A press may heat only after its ram has yielded against a spring. A slotted optical switch senses this, and we need the piece on the ram that interrupts its beam.

Measure from the ram's seat, a flat facing up, directly below the middle of the slot. The seat has M3 threads at 6.5 and 12.5 mm to the right and ends at 16. At rest the slot's mouth is 23 mm above the seat, the beam 26 and the slot's closed end 30.5. The slot is 3.4 wide and open to front and back. The spring's plunger, 8 mm thick, stands on the seat with its axis 8.5 mm in front of the slot's middle, and the yoke that carries the switch hangs down 4.45 mm behind that middle. As the ram yields, the switch comes down by up to 3 mm. The beam must be cut after 1 mm, and nothing may touch. There is no load beyond the jolts of the press. 200 a year.

The height follows from the beam: it starts 26 above the seat and must be cut after 1 mm, so the flag is 25 high. At the full 3 mm the slot's end comes down to 27.5, which still leaves 2.5 mm.

It is an angle of 1 mm steel DC01, laser-cut, bent once and blackened so that it doesn't reflect the beam. Steel is opaque and stiff enough at this thickness, and 1 mm in a 3.4 mm slot leaves 1.2 mm on each side.

The foot runs 16 mm to the right, to the end of the seat, with two 3.4 mm holes at 6.5 and 12.5. Two screws stop it from turning into the slot's wall. The flag is 7 mm wide, a little more than the 5.5 mm screw heads. That leaves 1 mm to the plunger in front and 0.95 mm to the yoke behind, so it must not be made wider. The nearer head begins 3.75 mm from the middle, clear of the 1 mm bend.

CAD program (OpenSCAD, mm):

```openscad
// Flag.

$fn = 96;
eps = 0.01;

CLEAR_3 = 3.4;
BLOCK_HALF = 32 / 2;
FLAG_HOLES = [6.5, 12.5];
FLAG_H = 25;
FLAG_T = 1;
FLAG_HALF = 3.5;

function arc(centre, r, from, to, steps = $fn / 4) =
    [for (i = [0:steps])
        let (a = from + (to - from) * i / steps)
        centre + r * [cos(a), sin(a)]];

// The section of an L-shaped sheet, with r inside its bend.
module bent(left, right, height, t, r) {
    centre = [left + t + r, t + r];
    polygon(concat(
        [[left, height]],
        arc(centre, r + t, 180, 270),
        [[right, 0], [right, t]],
        arc(centre, r, 270, 180),
        [[left + t, height]]
    ));
}

difference() {
    rotate([90, 0, 0])
        linear_extrude(2 * FLAG_HALF, center = true)
            bent(-FLAG_T / 2, BLOCK_HALF, FLAG_H, FLAG_T, FLAG_T);

    for (x = FLAG_HOLES)
        translate([x, 0, -eps])
            cylinder(d = CLEAR_3, h = FLAG_T + 2 * eps);
}
```
